Design the central bar that helps to keep the two ends of a wooden step stool from folding over lengthwise. It runs from the middle of one end frame to the middle of the other.

The frames' inner faces are 422 mm apart. At the centreline each frame offers a cross piece between 52 and 128 mm above the floor, 19 mm thick, with its grain upright. It may be cut into from the inner face, to a depth of 13 mm. The bar should not stand above or below the cross piece.

When a user steps off, each end of the bar sees a bending moment of about 8 N·m in the upright plane. It carries no other planned load. Hands reach it when the stool is lifted or cleaned. The rooms are heated and splashes occur. We build 200 stools a year, with one bar in each.

The moment acts in the upright plane, so the bar stands on edge: pine, 19 mm thick and 60 mm high, within the 76 mm of the cross piece. The tall shoulder presses against the frame on one side of the joint as the bar tries to turn.

The shoulder alone would be glued on end grain, which holds poorly. A stub tenon at each end, 8 × 38 mm and 12 mm long, adds 2 × 38 × 12 = 912 mm² of cheek, of which about 780 mm² is glued; the mortise's corner reliefs take the rest. At 12 mm it leaves 1 mm for glue in a 13 mm mortise.

The bar is sawn, tenoned and cut to height, with 422 mm between the shoulders. The tenons are central and the section is symmetrical, so it fits either way up and either way round. All four long edges are rounded to 1.5 mm for the hand.

The model, in CadQuery:

```python
"""Stretcher. The origin is the middle of the bar, 98 mm above the floor; Y runs along the bar and Z is up."""

import cadquery as cq

BOARD = 19
LENGTH = 460
EASE = 1.5                  # on tread, outer faces of the frames and free edges of the rails; other edges are sanded, drawn sharp
STRETCHER_H = 60            # flush with the top of the cross piece
TENON_T, TENON_W, TENON_L = 8, 38, 12  # on both ends of every rail
RAIL_L = LENGTH - 2 * BOARD  # between the shoulders

stretcher = cq.Workplane("XY").box(BOARD, RAIL_L, STRETCHER_H).edges("|Y").fillet(EASE)
# Tenons
stretcher = stretcher.union(
    cq.Workplane("XY").box(TENON_T, RAIL_L + 2 * TENON_L, TENON_W)
)

result = stretcher
```
